A sweeper's dust filter is shaken clean by a small vibration motor, and the shaking should reach the cartridge but not the housing. Design the lid that closes the housing and carries both. The housing's end is 236 x 245 mm, with a round opening of 192 in it and four M5 studs on a 180 mm square about the opening's centre. Each stud wears a sleeve 8 mm across and 7.5 long, and on its end a washer 20 across and a wing nut. A foam seal, 3 mm thick when closed, lies between.

The cartridge, 190 across and 1.9 kg, has two M5 inserts, 42 mm to each side of the centre on a level line. The 0.9 kg motor sits outside on the same two screws. Suction is about 2 kPa. Staff take the whole set out by hand. 150 a year.

Suction pulls the lid in with 2 kPa x 0.029 m² = 58 N, which only helps the seal, so a flat plate is enough. It is 212 mm square: 10 mm beyond the opening at the narrowest place for the foam, and inside the housing's outline. The corners are rounded to 10 for the hands that pull it out.

The four stud holes are 12 mm. Round the 8 mm sleeves they leave 2 mm for a ring of rubber, so lid, cartridge and motor hang in rubber and move together, while the nuts tighten on the sleeves. Foam and lid take 3 + 3 = 6 mm of a sleeve's 7.5; a collar on the ring, 1.5 thick, fills the rest under the washer and holds the lid against its foam. Two holes of 5.5 let the motor's screws pass through into the cartridge, so motor, lid and filter are clamped in one stack.

S235 of 3 mm is stiff enough to pass the shaking on and weighs about 1 kg. It is laser cut and powder coated, with no bend.

CAD program (OpenSCAD, mm):

```openscad
// Filter lid.

$fn = 96;

CLEAR_5 = 5.5;  // clearance hole
LID_GROMMET = 12;  // hole
FILTER_END_T = 3;
SHAKER_SCREWS = [[-42, 0], [42, 0]];
LID_SIZE = 212;
LID_RADIUS = 10;
LID_SCREWS = [for (x = [-90, 90], y = [-90, 90]) [x, y]];


module rounded_square(size, radius) {
    offset(r = radius)
        square(size - 2 * radius, center = true);
}


// Round holes, to be cut from a sketch.
module holes(points, diameter) {
    for (p = points)
        translate(p)
            circle(d = diameter);
}


module filter_lid() {
    linear_extrude(height = FILTER_END_T)
        difference() {
            rounded_square(LID_SIZE, LID_RADIUS);
            holes(LID_SCREWS, LID_GROMMET);
            holes(SHAKER_SCREWS, CLEAR_5);
        }
}


filter_lid();
```
